Filler wire of 0.8 mm, pushed with up to 50 N, has to arrive at the front edge of a TIG weld pool. Heights are above the electrode's tip, and the pipe wall lies 2 to 3 mm below it. The wire comes down a flexible liner, 5 mm outside, that is pushed 4 mm onto the nozzle and ends 48 mm up, 38.1 mm from the electrode's axis and parallel to it; a 6 mm ferrule crimps the liner on. A bracket with a 3.3 mm hole and a clamp screw grips the nozzle from 39 down to 34 mm, and moves it 4 mm each way, radially and along the pipe. The gas cup is 21 mm across at its mouth, 13 mm up, and 29 mm across from 26 mm up. The nozzle is a wearing part; each of 12 heads a year is delivered with one.

Copper carries the arc's heat up to the bracket, and spatter sticks to it poorly. I bend the nozzle from thick-walled tube, 3.2 mm outside with a 1.2 mm bore, which leaves 0.4 mm of play round the wire.

The top 21 mm is straight: it holds the ferrule and the clamp, with 3 mm left before the bend. A single bend of 24 mm radius through 62° then turns the tube under the cup, and 20 mm of straight tube aims the wire. The mouth ends 7.7 mm from the electrode's axis, at about the height of its tip. The wire leaves at 28° to the wall and meets it roughly 2 mm short of the axis; the bracket's 4 mm of movement corrects the rest.

The inlet is countersunk to 3 mm, so that wire coming out of the liner finds the bore.

The part in FreeCAD (millimetres):

```python
"""Wire nozzle. The origin lies on the electrode's axis, 62 mm above its tip; x runs along the pipe and z points up, away from the tip."""

import FreeCAD as App
import Part
from FreeCAD import Vector

NOZZLE_AT, NOZZLE_D, NOZZLE_BORE, NOZZLE_DROP, NOZZLE_R, NOZZLE_BEND, NOZZLE_END = Vector(-3, -38, -10), 3.2, 1.2, 21, 24, 62, 20
NOZZLE_FUNNEL = 3  # leads the wire from the liner into the nozzle's bore
Z = Vector(0, 0, 1)


def bent_rod(start, way, toward, straight, r, angle, last, d):
    """A round rod with one bend (straight before it, radius, angle)."""
    at = start + way * straight
    centre, axis = at + toward * r, way.cross(toward)
    mouth = Part.Face(Part.Wire(Part.makeCircle(d / 2, start, way)))
    disc = mouth.translated(way * straight)
    end = disc.rotated(centre, axis, angle)
    end_way = App.Rotation(axis, angle).multVec(way)
    return mouth.extrude(way * straight).multiFuse([disc.revolve(centre, axis, angle), end.extrude(end_way * last)])


NOZZLE_AIM = Vector(-NOZZLE_AT.x, -NOZZLE_AT.y, 0).normalize()

outside, bore = [
    bent_rod(NOZZLE_AT, -Z, NOZZLE_AIM, NOZZLE_DROP, NOZZLE_R, NOZZLE_BEND, NOZZLE_END, d)
    for d in (NOZZLE_D, NOZZLE_BORE)
]

# 90 degree funnel, carried 0.2 above the mouth
depth = (NOZZLE_FUNNEL - NOZZLE_BORE) / 2
funnel = Part.makeCone(NOZZLE_BORE / 2, NOZZLE_FUNNEL / 2 + 0.2, depth + 0.2, NOZZLE_AT - Z * depth, Z)

result = outside.cut(bore).cut(funnel)
Part.show(result)
```
